Stray light ruins a spectrophotometer's readings. This part encloses the optics that select the wavelength; 1,500 a year.

Zero is the grating's axis on the metal bed; the beam is 24.5 mm up. The grating's carrier, and another at (60.6, -35), each fill a 20 mm radius. White light arrives along y at x 60.6, from an 18 mm hole in a lamp shield at y -155, to an entrance slit at y -85, in a mount 30 mm wide and 40 mm high. The selected light leaves along x through an exit slit at x 120, in a mount of the same size. Behind it turns a filter wheel whose top is 47.5 mm up; its motor ends at x 171.5. Next comes a lens block, 30 mm wide and 40 mm high, face at x 177.6. Only a 7 mm wide beam may go on. M3 threads are at x 20 and 140, y -93 and 31.

One black box has to close a room with several light paths, so I mould it in black ABS V0, 2 mm thick with 1° of draft. It measures 201 × 114 × 52 mm, which leaves 50 mm inside, 2.5 mm above the filter wheel.

A partition just behind the exit slit's mount divides the box. It thins from 2.4 mm at the roof to 1.3 mm at the bed, so its port lies 0.7 to 1.0 mm behind the mount, which covers it, so scattered light from the grating has to pass the slit or creep round through that gap.

The white beam gets a tunnel of its own, 18 mm wide inside at the bed, which ends 3.5 mm before the lamp shield. At the exit, a hood laps about 7 mm over the lens block with 0.8 mm or more free at each side, so the joint is dark without a tight fit. The port in the wall behind it narrows with the draft from 7.2 mm at the bed to 6.3 mm at the beam's height, and stops the beam down.

All ports are open to the bottom edge, so the mould needs no slides for them and the cover drops over aligned optics. The tightest place is the top of the entrance slit's mount, which the wall clears by 0.3 mm. Four flat lugs take the screws.

The model, in CadQuery:

```python
"""Monochromator cover. The grating's axis is at x -180, y 292 here; z 0 is the bed's top."""

from math import cos, radians, sin
import cadquery as cq


def polar(r, angle, centre=(0, 0)):
    return centre[0] + r * cos(radians(angle)), centre[1] + r * sin(radians(angle))


DRAFT = 1
SEAM = 74
BEAM_Y = 292
BEAM_Z = 98.5
BEAM_H = BEAM_Z - SEAM
GRATING = (-180, BEAM_Y)
DEVIATION = 30
ARM = 120
FOLD_ARM = 70
FOLD = polar(FOLD_ARM, -DEVIATION, GRATING)
LENS_BLOCK_H = 40
HOUSING = (-205, -4, 204, 318)
HOUSING_H = 52
SHIELD = (-184, -68, 27, 137)
HOUSING_SCREWS = [(x, y) for x in (-160, -40) for y in (HOUSING[2] - 5, HOUSING[3] + 5)]
SLITS = [(FOLD[0], FOLD[1] - (ARM - FOLD_ARM), 90), (GRATING[0] + ARM, BEAM_Y, 180)]


def block(x0, x1, y0, y1, z0, z1, draft=0, r=0, grow=0):
    """Extrudes a rectangle from z0 to z1; it narrows by the draft on its way."""
    sketch = cq.Sketch().rect(x1 - x0 + 2 * grow, y1 - y0 + 2 * grow)
    if r:
        sketch = sketch.vertices().fillet(r).reset()
    return (
        cq.Workplane("XY", origin=((x0 + x1) / 2, (y0 + y1) / 2, z0))
        .placeSketch(sketch)
        .extrude(z1 - z0, taper=draft)
    )


HOUSING_PORTS = [
    (FOLD[0] - 9, FOLD[0] + 9, SHIELD[3], HOUSING[2], 32),
    (FOLD[0] - 3.5, FOLD[0] + 3.5, HOUSING[2] - 2, HOUSING[2] + 5, BEAM_H + 5),
    (SLITS[1][0] - 1, SLITS[1][0] + 5, BEAM_Y - 4, BEAM_Y + 4, BEAM_H + 5),
    (HOUSING[1] - 5, HOUSING[1] + 2, BEAM_Y - 3.6, BEAM_Y + 3.6, BEAM_H + 8),  # limits the width of the beam that goes on
    (HOUSING[1], HOUSING[1] + 12, BEAM_Y - 16.5, BEAM_Y + 16.5, LENS_BLOCK_H + 0.5),
]

cover = block(*HOUSING, 0, HOUSING_H, DRAFT, r=6)
for x, y in HOUSING_SCREWS:
    cover = cover.union(block(x - 6, x + 6, y - 6.5, y + 6.5, 0, 2, DRAFT, r=1))
cover = (
    cover
    # a tunnel for the white beam
    .union(block(FOLD[0] - 11, FOLD[0] + 11, SHIELD[3] + 3.5, HOUSING[2] + 2, 0, 34, DRAFT))
    # laps over the lens block
    .union(block(HOUSING[1] - 2, HOUSING[1] + 9, BEAM_Y - 18.5, BEAM_Y + 18.5, 0, LENS_BLOCK_H + 2.5, DRAFT))
    .cut(block(*HOUSING, 0, HOUSING_H - 2, DRAFT, r=4, grow=-2))
    # between grating and filter wheel
    .union(block(SLITS[1][0] + 0.5, SLITS[1][0] + 2.9, HOUSING[2] + 1, HOUSING[3] - 1, HOUSING_H - 1, 0, 0.6))
)
for *port, high in HOUSING_PORTS:
    cover = cover.cut(block(*port, 0, high, DRAFT))

result = cover.cut(cq.Workplane("XY").pushPoints(HOUSING_SCREWS).circle(3.4 / 2).extrude(2))
```
